Three brackets in a circuit breaker's truck hold the plastic blocks in which a 25.4 mm square rod slides 200 mm to carry a control plug; at 400 trucks that is 1200 brackets a year. The rod's axis runs 54 mm above the steel floor on which the brackets stand, and each block, 70 mm wide, 42 mm high and 20 mm long, lies against the bracket's rear face with M6 threads 25 mm to each side of the axis and 10 mm below it, and gives the rod 0.2 mm of play a side. Driving the plug home presses the rearmost block forward on its bracket with an estimated 60 N, and at the other end of the stroke that bracket's front face must stop an upright pin, 6 mm thick and 40 mm long, through the rod.

The bracket holds the block and stops a pin, but must never touch the rod. Its square hole is 27 mm, 0.8 mm clear on each side. The block allows only 0.2 mm, so the rod rubs on plastic and keeps its surface.

It is an angle of 3 mm S235, laser cut, bent once, welded to the floor and painted with it. The upright is 76 mm wide and rises 22 mm above the axis. The stop pin reaches 20 mm, so it meets steel over 6.5 mm at both ends.

The 60 N act 48 mm above the bend: 60 × 48 / (76 × 3² / 6) = 25 MPa. The foot is 35 mm long.

Two 6.6 mm holes take the block's screws; a third lies above the left one. One shape serves all three places, since the rod runs at the same height throughout.

The part in OpenSCAD (millimetres):

```openscad
// Plug guide.

$fn = 96;

SIDES = [-1, 1];
CLEAR_6 = 6.6;  // clearance hole for M6
FLOOR_Z = 31;
PLUG_Z = 85;
PLUG_ROD = 25.4;
GUIDE_T = 3;
GUIDE_BOLTS = [for (s = SIDES) [s * 25, -10]];
GUIDE_W = 76;
GUIDE_TOP = 22;
GUIDE_FOOT = 35;
GUIDE_SPARE_HOLE = [-25, 12];
eps = 0.01;

function arc(c, r, from, to, steps = 24) =
    [for (i = [0 : steps])
        let (a = from + (to - from) * i / steps)
        c + r * [cos(a), sin(a)]];

module centred(w, h, r) {
    offset(r = r) square([w - 2 * r, h - 2 * r], center = true);
}

// The section of the bent sheet; the inside radius is one thickness.
module folded(t, top, bottom, foot) {
    bend = [2 * t, bottom + 2 * t];
    polygon(concat(
        [[0, top]],
        arc(bend, 2 * t, 180, 270),
        [[foot, bottom], [foot, bottom + t]],
        arc(bend, t, 270, 180),
        [[t, top]]
    ));
}

difference() {
    rotate([90, 0, 90])
        linear_extrude(GUIDE_W, center = true)
            folded(GUIDE_T, GUIDE_TOP, FLOOR_Z - PLUG_Z, GUIDE_FOOT);

    translate([0, GUIDE_T + eps, 0])
        rotate([90, 0, 0])
            linear_extrude(GUIDE_T + 2 * eps) {
                centred(PLUG_ROD + 1.6, PLUG_ROD + 1.6, 1);
                for (p = concat(GUIDE_BOLTS, [GUIDE_SPARE_HOLE]))
                    translate(p) circle(d = CLEAR_6);
            }
}
```
